A servo motor's encoder cover must be sealed to the bracket under it, to IP65. Design the seal between them.

- Bracket face: 59.3 mm round, with two flat lobes to 29.65 mm from the axis, whose corners have a 3.2 mm radius about the screws at (±13, ±26.5) mm. On the side away from the cable a shallow channel, 19.7 mm wide, cuts the lobe back to a radius of 29.5 mm; the cover has no such channel. A round register of 49.6 mm rises from the face.
- Cover rim: bore 55.4 mm, opened over a width of 18.6 mm to a flat 28.1 mm from the axis at the cable side. This opening trims the two bosses beside it. Round each screw a boss of 4 mm radius reaches inward.
- Stops of 4.8 mm diameter round the four screws hold the faces 0.8 mm apart.
- Metal temperature up to 105 °C; lint and water jets outside.
- The cover comes off for service.
- 30,000 a year.

The stops fix the gap at 0.8 mm, so a 1 mm sheet is squeezed by 20%, however hard the screws are tightened. FKM stands the 105 °C metal. A flat shape in this number is cut from sheet on a steel-rule die.

The 49.8 mm bore drops over the register, which centres the gasket. The outside follows the bracket's lobed edge and stays just within it, except at the channel, where it runs straight on under the cover's rim.

The screws would be four leak paths if the seal ran outside them. It therefore passes on their inner side: a 5 mm notch clears each stop and opens to the edge. Between notch and bore 2.1 mm of rubber remains, and the cover's boss presses on 1.5 mm of it. At the two cable-side screws the rim's opening trims the boss 9.3 mm from the middle, and the notch begins at 13 - 2.5 = 10.5 mm, so only 1.2 mm is pressed there. That narrow land is the place to watch in the water test.

CAD program (build123d, mm):

```python
"""Cover gasket."""

import math
from build123d import *

BODY_D = 60
BODY_R = BODY_D / 2
TIE_X = 13
TIE_Y = 26.5
TIES = [(sx * TIE_X, sy * TIE_Y) for sy in (1, -1) for sx in (1, -1)]
RIB_R = BODY_R - TIE_Y
PLATFORM_D = 49.6
GASKET_T, GASKET_INSET, GASKET_ID = 1, 0.4, PLATFORM_D + 0.2
COVER_STOP_D = 4.8
STOP_PLAY = 0.2


def polar(r, angle):
    return r * math.cos(math.radians(angle)), r * math.sin(math.radians(angle))


def lobed_outline(inset=0.0, corner_x=TIE_X, corner_r=RIB_R, crease=None):
    """The barrel with its two lobes, whose flanks are tangent to it, or leave it in a crease at that angle."""
    big, small, corner = BODY_R - inset, corner_r - inset, Vector(corner_x, BODY_R - corner_r)
    start, start_r = (corner - Vector(polar(big, crease)), 0) if crease else (corner, big)
    flank = math.degrees(math.atan2(start.Y, start.X) - math.acos((start_r - small) / start.length))
    foot = Vector(polar(big, crease or flank))
    heel, crown, top = (corner + Vector(polar(small, a)) for a in (flank, (flank + 90) / 2, 90))
    with BuildSketch() as outline:
        with BuildLine():
            for sx in (1, -1):
                ThreePointArc((sx * foot.X, -foot.Y), (sx * big, 0), (sx * foot.X, foot.Y))
                Line((-top.X, sx * top.Y), (top.X, sx * top.Y))
                for sy in (1, -1):
                    Line((sx * foot.X, sy * foot.Y), (sx * heel.X, sy * heel.Y))
                    ThreePointArc(*[(sx * p.X, sy * p.Y) for p in (heel, crown, top)])
        make_face()
    face = outline.face()
    return face if face.normal_at().Z > 0 else -face


def keyhole_outline(width, reach):
    """A slot that is round about the origin and runs out along +X."""
    with BuildSketch() as outline:
        with Locations((reach / 2, 0)):
            SlotCenterToCenter(reach, width)
    return outline.face()


def cover_gasket_outline():
    """It runs inside the cover's screws and stops."""
    with BuildSketch() as outline:
        add(lobed_outline(GASKET_INSET))
        for x, y in TIES:
            with Locations(Location((x, y), math.degrees(math.atan2(y, x)))):
                add(keyhole_outline(COVER_STOP_D + STOP_PLAY, COVER_STOP_D), mode=Mode.SUBTRACT)
    return outline.face()


with BuildPart() as gasket:
    with BuildSketch():
        add(cover_gasket_outline())
        Circle(GASKET_ID / 2, mode=Mode.SUBTRACT)
    extrude(amount=GASKET_T)

result = gasket.part
```
